Please design the piece that a 3 t hoist hangs from, in the middle of a beam trolley. It rides on two 36 mm cross bolts, 108 mm apart at the same height. Take the point midway between them as datum. A 53 mm sleeve bears on each face at each bolt, and the bolts clamp the stack with 110 kN.

The hoist's top hook, DIN 15401 No. 1, needs a round 45 mm opening, central between the bolts. Fitters hook it in from the side, past side plates whose lower edge, at its middle, lies 39 mm below the datum, so the whole opening must be lower than that. The beam's underside is 89 mm above the datum.

The load is 29.4 kN straight down, with 1.5 times that in proof. It works indoors; 1,500 a year.

A flat plate does this job: two bolt holes, one eye and no welds in the load path. It is laser cut from 20 mm S355.

The eye's centre lies 70 mm below the bolts, so its upper edge is at 47.5, clear of the side plates by 8.5 mm. The outline is the triangle between the three centres, widened by 48 mm all round. That leaves 25.5 mm of metal round the eye: 29.4 kN over two such sides, less the chamfers, is 29 MPa, and 43 in proof. It also leaves 29.5 mm round the bolt holes and keeps the top edge 41 mm under the beam.

The eye's edges get a 1 mm chamfer, so the hook does not sit on a sharp corner. Bolt holes are 37. The coating is masked where the sleeves bear, because paint under 110 kN would creep and loosen the clamp.

The part in CadQuery (millimetres):

```python
"""Hanger, drawn upside down: the origin is midway between the bolts, on one face, and +Y points down."""

import cadquery as cq

PLATE_T = 20
BOLT_Y = 54
HANGER_R, EYE_Z, EYE_D = 48, 70, 45
BOLT_HOLE = 37
CHAMFER = 1


def pair(y, z):
    return [(-y, z), (y, z)]


hanger = (
    cq.Workplane("XY")
    .polyline([*pair(BOLT_Y, 0), (0, EYE_Z)])
    .close()
    .offset2D(HANGER_R)
    .extrude(PLATE_T)
    .faces(">Z")
    .workplane(origin=(0, 0, PLATE_T))
    .pushPoints([(0, EYE_Z)])
    .hole(EYE_D)
    .pushPoints(pair(BOLT_Y, 0))
    .hole(BOLT_HOLE)
)
hanger = hanger.edges("%CIRCLE").edges(cq.selectors.RadiusNthSelector(1)).chamfer(CHAMFER)

result = hanger
```
